A survey vehicle's tail is heavy with motor and bearings. The flooded space round the motor must hold something that lifts it.

- Lift in sea water: at least 0.7 kg, kept at 300 m (30 bar; 38 at proof).
- Datum: hull axis where the tail's taper begins; x aft, mm.
- Outside: a fairing of inner radius √(776.5² − x²) − 665.
- Inside: the motor housing, radius 97.2 at x 147, falling straight to 52 at x 190, then 52.
- Fin drives fill the space ahead of x 147. A rib in the fairing closes it at x 280.3.
- It goes on from aft before the fairing, and must not rattle far or need its own fixings.
- Always wet in use; 15 a year.

Lift at depth needs a light solid that water can't crush or fill. Rigid closed-cell PVC foam of 300 kg/m³ crushes at 70 bar, nearly twice proof.

The space is a body of revolution, so the float is one ring turned from a billet. It fills the space from x 153 to 280: about 1.16 litres, which lifts 1.16 × (1.025 − 0.3) = 0.84 kg.

The outside follows the fairing's arc with 0.5 of play. The bore follows the housing with 0.3: a cone in front, then a cylinder of radius 52.3. The cone stops the float going forward and the fairing's rib stops it going aft, with 0.3 to spare, so it needs no screw or glue.

The section is 35 thick where the cone ends and thins both ways, to 4.6 at the front edge and 6.4 at the back. Foam that thin must be handled with care, but in use only the float's own lift loads it.

The part in CadQuery (millimetres):

```python
"""Tail float. Rigid closed-cell PVC subsea foam of 300 kg/m3, which crushes at 70 bar.
The finished ring has x = 0 at its front edge, 153 aft of where the taper begins; the constants below measure x from the vehicle's nose."""

import math
import cadquery as cq

HULL_R = 115
TAPER_X, TAPER_R = 1605, 780  # the tail is one arc
FAIRING_WALL = 3.5
GAP = 0.3
HOUSING_KNEE_X = 1752
MOTOR_TUBE_X = 1795
MOTOR_TUBE_R = 52
FOAM_XS = (1758, 1885)


def skin_r(x, under=0):
    """The radius of the hull at x, or of a face that lies so far under its skin."""
    return HULL_R - TAPER_R + math.sqrt((TAPER_R - under) ** 2 - max(x - TAPER_X, 0) ** 2)


UNDER = FAIRING_WALL + GAP
FOAM_UNDER = FAIRING_WALL + 0.5
FOAM_CONE = (skin_r(HOUSING_KNEE_X, UNDER) - MOTOR_TUBE_R) / (MOTOR_TUBE_X - HOUSING_KNEE_X)
FOAM_LENGTH = FOAM_XS[1] - FOAM_XS[0]
# an arc whose centre lies beyond the axis revolves better as a spline
FOAM_OUTSIDE = [(FOAM_LENGTH * k / 8, skin_r(FOAM_XS[0] + FOAM_LENGTH * k / 8, FOAM_UNDER)) for k in range(9)]
FOAM_INSIDE = [(0, MOTOR_TUBE_R + GAP + FOAM_CONE * (MOTOR_TUBE_X - FOAM_XS[0])),
               (MOTOR_TUBE_X - FOAM_XS[0], MOTOR_TUBE_R + GAP),
               (FOAM_LENGTH, MOTOR_TUBE_R + GAP)]

result = (
    cq.Workplane("XY")
    .moveTo(*FOAM_OUTSIDE[0])
    .spline(FOAM_OUTSIDE[1:], includeCurrent=True)
    .lineTo(*FOAM_INSIDE[2])
    .lineTo(*FOAM_INSIDE[1])
    .lineTo(*FOAM_INSIDE[0])
    .close()
    .revolve(360, (0, 0, 0), (1, 0, 0))
)
```
